On a sliding deck, a guard rail post stands outside the 6 mm side wall, and people leaning on the rail try to bend that wall over. Design the stay inside the wall that prevents this. Measure up from the deck's floor and inward from the wall's inner face. A sill 10 mm thick and 80 mm wide lies on the floor across the deck, in line with the post. At the post the wall's top edge is cut down to 136 mm. The rail is 1,085 mm up, and the worst push is 400 N outward, all on one post. Feet pass here, so keep within 150 mm of the wall. Two per deck, 6,000 a year.

A push of 400 N, 1,075 mm above the sill, makes 430 N m. The 6 mm wall can't carry that in bending, but an upright plate square to it can, and the sill spreads it across the deck.

The stay is 6 mm S355, laser-cut and welded along its foot to the sill and along its back to the wall. Its foot is 104 mm long, so the bending stress at the sill is 430 N m over a section of 6 x 104 mm, or 40 MPa.

It rises from the sill to 135 mm, 1 mm below the cut edge of the wall, to hold as much of the wall as it can. The front slopes, because the moment falls off toward the top and feet need the room. The ends are 10 mm wide instead of pointed, which gives the weld something to finish on.

The model, in CadQuery:

```python
"""Gusset. Stays the sliding deck's guard rail post on the sill.

z is up from the deck's floor; y is from the deck's middle, with the wall's inner face at y = 454.
"""

import cadquery as cq

FLOOR_T = 4
SKIN = 6
FRAME_T = 10
EXT_Y = 460
EXT_Z = (6, 161)
EXT_INSIDE = EXT_Y - SKIN
EXT_FLOOR_Z = EXT_Z[0] + FLOOR_T
GUSSET_Y = 350


toe, top = GUSSET_Y, EXT_Z[1] - EXT_FLOOR_Z - 16
gusset = (
    cq.Workplane("YZ")
    .polyline([(toe, FRAME_T), (EXT_INSIDE, FRAME_T), (EXT_INSIDE, top), (EXT_INSIDE - 10, top), (toe, 2 * FRAME_T)])
    .close()
    .extrude(SKIN / 2, both=True)
)

result = gusset
```
